A finger of a robotic hand swings sideways on a steel journal in a needle-bearing boss. Something must carry the axial load at each end of that boss, and one piece should serve both ends.

- The journal is 6.2 mm across at the front and 6.0 at the rear.
- The aluminium boss is 14 across and 16.8 long. Its bore has a chamfered mouth 10.6 wide.
- In front stands the steel yoke's flat shoulder, 6.6 high and 12.2 wide; behind, a 0.7 mm circlip, about 8 across without its lugs.
- Shoulder and circlip's seat are 19.65 apart. That seat and both faces of the boss are each held to ±0.03. The joint should keep about 0.15 mm of end play.
- Axial load: up to 150 N on the front one for seconds, about 40 N on the rear one.
- Swing of ±35° at up to 53°/s, with little grease and no seals.
- 400 a year.

This is a plain thrust washer, turned from acetal, which slides on steel and anodised aluminium with little grease.

The thickness follows from the stack: 19.65 − 16.8 − 0.7 − 0.15 leaves 2.0 mm for two washers, so each is 1 mm. It must be held to ±0.03 mm: the boss's faces and the circlip's seat can take 0.09 of the 0.15 play, which leaves 0.06 for the two washers. At a general ±0.1 they could take 0.2 and bind the joint.

The bore is 6.5 mm. It clears the thicker 6.2 mm end of the journal, so the same piece fits at both ends. The outside is 12 mm, inside the boss's 14. Because the boss's mouth is chamfered to 10.6, the washer bears there on a ring from 10.6 to 12 across, about 25 mm². In front, the 6.6 mm high shoulder backs only some 10 mm² of it, so 150 N is 15 MPa, which acetal carries for seconds. A smaller outside would soon lose this ring.

At the rear the circlip presses inside the boss's mouth, so the washer is bent like a dish. 40 N on a lever of (10.6 − 7.8) / 2 = 1.4 mm puts about 27 MPa into it at the bore, under half of acetal's yield of some 65 MPa, and it gives by about 0.1 mm.

Both faces are plain, so it can't be fitted the wrong way round.

The part in CadQuery (millimetres):

```python
"""Knuckle spacer. A thrust washer: one stands between yoke and boss, one between boss and circlip."""

import cadquery as cq

THRUST_WASHER = (6.5, 12, 1)  # one at each face of the boss: bore, outside, thickness

bore, outside, thick = THRUST_WASHER
spacer = cq.Workplane("XY").circle(outside / 2).circle(bore / 2).extrude(thick)

result = spacer
```
